This plate closes the gear end of a vacuum pump's ductile iron casing. Its shafts turn at 7,000 rpm; outside is PFPE oil, inside vapour-laden gas, and neither may cross, at up to 110 °C. Millimetres: x outward from the casing; y to the aisle, z up, from midway between the shafts.

- Shafts: y ±30, 22 across. Each needs nitrogen (M5, from the aisle), a 32 x 5 lip seal, and a 40 x 12 bearing on a 0.8 shim, under a clamp plate (M4, 36 square). Bearing load: 750 N radial, 100 N inward.
- Casing: M6 at (±52, ±47), dowels 6 at (±77, −22), split cords ending at y ±75.
- Gear cover: rim 36 to 54 from the shafts, M6 at (±67.2, ±31.2).
- Mounts: M6, x 14, y ±37, z −86; 250 N together.
- Posts: M6 at (14, ±33, 58).
- Eye bolt, for lifting: M8 at (14, 0, 58).
- Valve bracket: M4, y 86, z 33, x 6, 20.
- 1,000 a year.

Ductile iron matches the casing, so the bearings stay in line with its bores as both warm up. Sand casting gives plate and legs in one piece; it is then milled, bored and nickel plated.

The 28 mm thickness holds each shaft's seals in a row. A 22.5 mm throat leaves 0.25 mm round the shaft. Next come a nitrogen chamber 4 mm long, the lip seal and the bearing. One 3 mm drilling from the aisle side crosses the first chamber and ends in the second, so one port feeds both.

The bearing's seat starts at x 15.5. With shim and bearing that makes 15.5 + 0.8 + 12 = 28.3, so the ring stands 0.3 mm proud and the clamp plate presses on it.

The casing-side O-ring groove runs 45 mm from the shafts and so meets the split cords at y 75. The cover's groove runs at 40, within its rim. The casing screws are sunk 8 mm, as that rim lies over them. Screws in two M6 threads push the plate off its dowels.

The model, in build123d:

```python
"""Gear end plate. Here z runs outward from the casing, x to the aisle and y up: the brief's x, y and z."""

import math
from functools import cache
from build123d import *

X, Y, Z = Vector(1, 0, 0), Vector(0, 1, 0), Vector(0, 0, 1)
DOWN = (Align.CENTER, Align.CENTER, Align.MAX)
SIDES = (-1, 1)
PITCH = {3: 0.5, 4: 0.7, 5: 0.8, 6: 1, 8: 1.25}
CLEAR = {3: 3.4, 4: 4.5, 5: 5.5, 6: 6.6, 8: 9}
GROOVE_W = 2.6
GROOVE_DEPTH = 1.5
DOWEL = 6
WINDOW_X = -131.5
WINDOW_Z = 147
BASE_T = 4
BASE_Z = 17
DECK_Z = BASE_Z + BASE_T
PUMP_Z = 132
LOBES = 3
ROLL_R = 5
SPACING = 4 * LOBES * ROLL_R
STAGE_WIDTHS, PARTITIONS, END_WALL = (70, 32, 18, 12, 10), (16, 14, 14, 14), 10  # the first stage sweeps 2,000 L/min, the last 286
CASING_X1 = 110
CASING_L = sum(STAGE_WIDTHS) + sum(PARTITIONS) + END_WALL
CASING_X0 = CASING_X1 - CASING_L
CASING_H = 56
CAST_DRAFT, CAST_R, CAST_STOCK = 1, 3, 3  # of the sand castings
SEAL_R = 45
SPOT_D = 11
END_SCREWS, END_THREAD, END_SINK = [(s * 52, t * 47) for s in SIDES for t in SIDES], 12, 8
END_DOWELS = [(s * 77, -22) for s in SIDES]
JACK_SCREWS = [(u, -v) for u, v in END_DOWELS]  # M6, to push a bearing plate off with its bearings
PLATE_W, PLATE_T, PLATE_R, PAD = 168, 28, 12, 2
PLATE_SIDE, PLATE_TOP, SIDE_PAD, TOP_PAD = PLATE_W / 2 + PAD, CASING_H + PAD, (-9, 39), 80
POST_THREAD = 11
EYE_THREAD = 13
MOUNT_THREAD = 12
PURGE_THREAD = 7
PURGE_BORE = 3
SMALL_THREAD = 9
GEAR_THREAD = 14
MOUNT_H = 25
LEG_W = 26
GEAR_MOUNT = (37, PLATE_T / 2)
LEG_DROP = PUMP_Z - DECK_Z - MOUNT_H
THROAT_D = 28
PLATE_THROAT = 22.5
SLIP = 0.02
BEARING_D = 40
BEARING_W = 12
BEARING_DEPTH = PLATE_T - BEARING_W
PURGE_DEPTH = 6
LIP_DEPTH = 8
LIP_D = 32
LEAD_IN = 0.5
SHIM_T = 0.8
NIP = 0.3  # the clamped bearings stand proud, so that the retainers press on them with any shim from 0.7 up
GEAR_SEAT = BEARING_DEPTH + NIP - SHIM_T
RETAINER_SCREWS = 36
GEAR_SEAL_R = 40
GEAR_BOLT_R, GEAR_BOLT_ANGLE = 48.5, math.radians(40)
GEAR_SCREWS = [(s * (SPACING / 2 + GEAR_BOLT_R * math.cos(GEAR_BOLT_ANGLE)), t * GEAR_BOLT_R * math.sin(GEAR_BOLT_ANGLE)) for s in SIDES for t in SIDES]
POST_Y = 33
BRACKET_SCREWS = [(11.5, 18), (25.5, 18)]


def outline(points, plane=Plane.XY):
    """A polygon; a third number rounds that corner."""
    with BuildSketch(plane) as sketch:
        with BuildLine():
            Polyline([p[:2] for p in points], close=True)
        make_face()
        for p in points:
            if len(p) == 3:
                fillet(sketch.vertices().sort_by_distance((p[0], p[1], 0))[0], p[2])
    return sketch.sketch


def drill(d, depth, plane, places=((0, 0),)):
    """Holes that go into the face on that plane."""
    with Locations(plane), Locations(*places):
        Cylinder(d / 2, depth, align=DOWN, mode=Mode.SUBTRACT)


def tap(d, depth, plane, places=((0, 0),)):
    """Blind threads, with the core hole two pitches deeper."""
    pitch = PITCH.get(d, 1)
    drill(d, depth, plane, places)
    drill(round(d - pitch, 1), depth + 2 * pitch, plane, places)


def oval_groove(radius, z, way):
    with BuildSketch(Plane.XY.offset(z)) as sketch:
        SlotCenterToCenter(SPACING, 2 * radius + GROOVE_W)
        SlotCenterToCenter(SPACING, 2 * radius - GROOVE_W, mode=Mode.SUBTRACT)
    extrude(sketch.sketch, way * GROOVE_DEPTH, mode=Mode.SUBTRACT)


def grid(across, high, centre=(0, 0)):
    """Four places round a centre; two if high is 0."""
    return [(centre[0] + s * across / 2, centre[1] + t * high / 2) for s in SIDES for t in (SIDES if high else (0,))]


SHAFTS = grid(SPACING, 0)


@cache
def plate_casting(mount_y):
    """A bearing plate's pattern, with stock on the faces, the feet and three raised pads."""
    w, h, inner, outer = PLATE_W / 2, CASING_H, mount_y - LEG_W / 2, mount_y + LEG_W / 2
    side, top, foot, (low, high) = PLATE_SIDE + CAST_STOCK, PLATE_TOP + CAST_STOCK, -LEG_DROP - CAST_STOCK, SIDE_PAD
    corner = [(outer + 2, -h, 8), (w, -h, PLATE_R)] if outer < w else []
    half = [(inner - 6, -h, 8), (inner, foot), (outer, foot), *corner, (w, low - 4, CAST_R), (side, low), (side, high),
            (w - 4, h, PLATE_R), (TOP_PAD / 2 + 4, h, CAST_R), (TOP_PAD / 2, top)]
    with BuildPart() as part:
        plan = outline(half + [(-p[0], *p[1:]) for p in half[::-1]], Plane.XY.offset(-CAST_STOCK))
        extrude(plan, PLATE_T + 2 * CAST_STOCK, dir=Z, taper=CAST_DRAFT)
    return part.part


def plate_bores(seat):
    """(diameter, floor) of throat, purge chamber, lip seal's seat and bearing's seat."""
    return [(PLATE_THROAT, 0), (THROAT_D, PURGE_DEPTH - 2), (LIP_D, LIP_DEPTH), (BEARING_D, seat)]


def bearing_plate(front, seat, mount):
    """The casing's side is z = 0. front: the side of x that takes the purge; seat: where the bearing's bore begins."""
    face, purge, top = Plane.XY.offset(PLATE_T), Plane((front * PLATE_SIDE, 0, PURGE_DEPTH), Y, X * front), Plane((0, PLATE_TOP, PLATE_T / 2), X, Y)
    with BuildPart() as part:
        add(plate_casting(mount[0]))
        with Locations((0, PLATE_TOP, 0)):
            Box(2 * PLATE_SIDE, PLATE_TOP + LEG_DROP, PLATE_T, align=(Align.CENTER, Align.MAX, Align.MIN), mode=Mode.INTERSECT)
        for d, floor in plate_bores(seat):
            drill(d, PLATE_T - floor, face, SHAFTS)
        for d in (LIP_D, BEARING_D):
            chamfer(part.edges().filter_by(GeomType.CIRCLE).filter_by(lambda e: abs(2 * e.radius - d) < 0.01).group_by(Axis.Z)[-1], LEAD_IN)
        oval_groove(SEAL_R, 0, 1)
        drill(CLEAR[6], PLATE_T, face, END_SCREWS)
        drill(SPOT_D, END_SINK, face, END_SCREWS)
        drill(DOWEL + SLIP, PLATE_T, face, END_DOWELS)
        drill(6, PLATE_T, face, JACK_SCREWS)
        drill(CLEAR[6], PLATE_T - END_THREAD, face, JACK_SCREWS)
        tap(5, PURGE_THREAD, purge)
        drill(PURGE_BORE, PLATE_SIDE + SPACING / 2, purge)
        tap(6, POST_THREAD, top, grid(2 * POST_Y, 0))
        tap(8, EYE_THREAD, top)  # for an eye bolt
        tap(6, MOUNT_THREAD, Plane((0, -LEG_DROP, mount[1]), X, -Y), grid(2 * mount[0], 0))
    return part.part


RETAINER_HOLES = [p for shaft in SHAFTS for p in grid(RETAINER_SCREWS, RETAINER_SCREWS, shaft)]
BRACKET_HOLES = [(WINDOW_Z + v - PUMP_Z, CASING_X0 - WINDOW_X - u) for u, v in BRACKET_SCREWS]

face = Plane.XY.offset(PLATE_T)
with BuildPart() as part:
    add(bearing_plate(1, GEAR_SEAT, GEAR_MOUNT))
    oval_groove(GEAR_SEAL_R, PLATE_T, -1)
    tap(6, GEAR_THREAD, face, GEAR_SCREWS)
    tap(4, SMALL_THREAD, face, RETAINER_HOLES)
    tap(4, SMALL_THREAD, Plane.YZ.offset(PLATE_SIDE), BRACKET_HOLES)

result = part.part
```
